A small motor drives a reducer through this gear, at 15,000 rpm running free and 2.2 mN m at stall.

Requirements, with heights from the motor's face:
- It sits on a plain steel shaft, 1.5 mm in diameter, that ends at 4.5 mm, and must never slip or creep along it.
- It drives a moulded wheel with 52 teeth, module 0.3, pressure angle 20°, profile shift -0.48 and tip diameter 15.91 mm. The centre distance is 9.3 mm, the wheel's face lies from 3.1 to 4.1 mm, and the ratio is 5.2 to 1.
- The motor's boss ends at 1.2 mm. A fixed hood leaves a bore of 4.45 mm and a roof at 5.0 mm.
- Greased, indoor air.
- 100,000 a year.

The ratio fixes ten teeth. At module 0.3 their roots lie on a 2.43 mm circle, which leaves only 0.47 mm of wall round the shaft. A plastic ring that thin would creep and lose its grip, so the pinion is free-cutting brass. It is turned and drilled from bar, reamed, then hobbed on its bore so that the teeth run true.

The bore is 1.48 mm, 0.02 mm tight. That stretches the brass by 1.3%, past its yield, so the grip changes little with tolerance. A 45° chamfer at the lower end leads the shaft in.

The teeth are shifted outward by 0.35 module, which thickens their roots. Their tips reach 3.78 mm and clear the hood by 0.3 mm. The wheel is only 1 mm wide, but the pinion is 2.4 mm long: the extra length holds the shaft and makes its height uncritical.

CAD program (CadQuery, mm):

```python
"""Motor pinion. Its lower end is z = 0, 2.1 mm above the motor's face."""

import math
import cadquery as cq


class Stage:
    def __init__(self, module, pinion, wheel, pinion_shift, wheel_shift, addendum, face, backlash, centres):
        self.module, self.pinion, self.wheel = module, pinion, wheel
        self.pinion_shift, self.wheel_shift = pinion_shift, wheel_shift
        self.addendum, self.face, self.backlash, self.centres = addendum, face, backlash, centres


STAGE_1 = Stage(0.3, 10, 52, 0.35, -0.48, 1, 1, 0.06, 9.3)  # the nylon wheel is shifted further in than its pinion is out, as room to swell in damp air
PRESSURE_ANGLE = 20
PINION_ADDENDUM, ROOT_CLEARANCE = 0.95, 0.3  # modules
PINION_L = 2.4
PINION_BORE = 1.48
PINION_CHAMFER = 0.1


def polar(radius, degrees):
    return radius * math.cos(math.radians(degrees)), radius * math.sin(math.radians(degrees))


def gear_outline(stage, teeth, shift, addendum, dedendum, first_tooth):
    """Involute teeth with fully rounded roots; first_tooth is the angle of one tooth's middle."""
    module, angle, pitch = stage.module, math.radians(PRESSURE_ANGLE), 360 / teeth
    base = module * teeth / 2 * math.cos(angle)
    tip, root = module * (teeth / 2 + shift + addendum), module * (teeth / 2 + shift - dedendum)
    thickness = math.pi / 2 + 2 * shift * math.tan(angle) - stage.backlash / 2 / module

    def roll(radius):
        return math.acos(min(base / radius, 1))

    def half_tooth(radius):
        return math.degrees(thickness / teeth + math.tan(angle) - angle - math.tan(roll(radius)) + roll(radius))

    form = root  # where the root's arc runs into the flank without a corner
    for _ in range(10):
        half_gap = math.radians(pitch / 2 - half_tooth(form))
        slope = roll(form) + half_gap
        form = (root + form * math.sin(half_gap) * (1 - math.sin(slope)) / math.cos(slope)) / math.cos(half_gap)
    radii = [form + (tip - form) * k / 4 for k in range(5)]
    outline = cq.Workplane("XY").moveTo(*polar(form, first_tooth - half_tooth(form)))
    for middle in (first_tooth + k * pitch for k in range(teeth)):
        rising = [polar(r, middle - half_tooth(r)) for r in radii]
        falling = [polar(r, middle + half_tooth(r)) for r in reversed(radii)]
        outline = (
            outline.spline(rising[1:], includeCurrent=True)
            .threePointArc(polar(tip, middle), falling[0])
            .spline(falling[1:], includeCurrent=True)
            .threePointArc(polar(root, middle + pitch / 2), polar(form, middle + pitch - half_tooth(form)))
        )
    return outline.close()


def pinion_outline(stage, toward):
    """The pinion of a stage, with a tooth toward its wheel."""
    return gear_outline(stage, stage.pinion, stage.pinion_shift, PINION_ADDENDUM, stage.addendum + ROOT_CLEARANCE, toward)


pinion = (
    pinion_outline(STAGE_1, 0)
    .extrude(PINION_L)
    .faces(">Z")
    .workplane()
    .hole(PINION_BORE)
    .edges(cq.selectors.NearestToPointSelector((0, 0, 0)))
    .chamfer(PINION_CHAMFER)
)

result = pinion
```
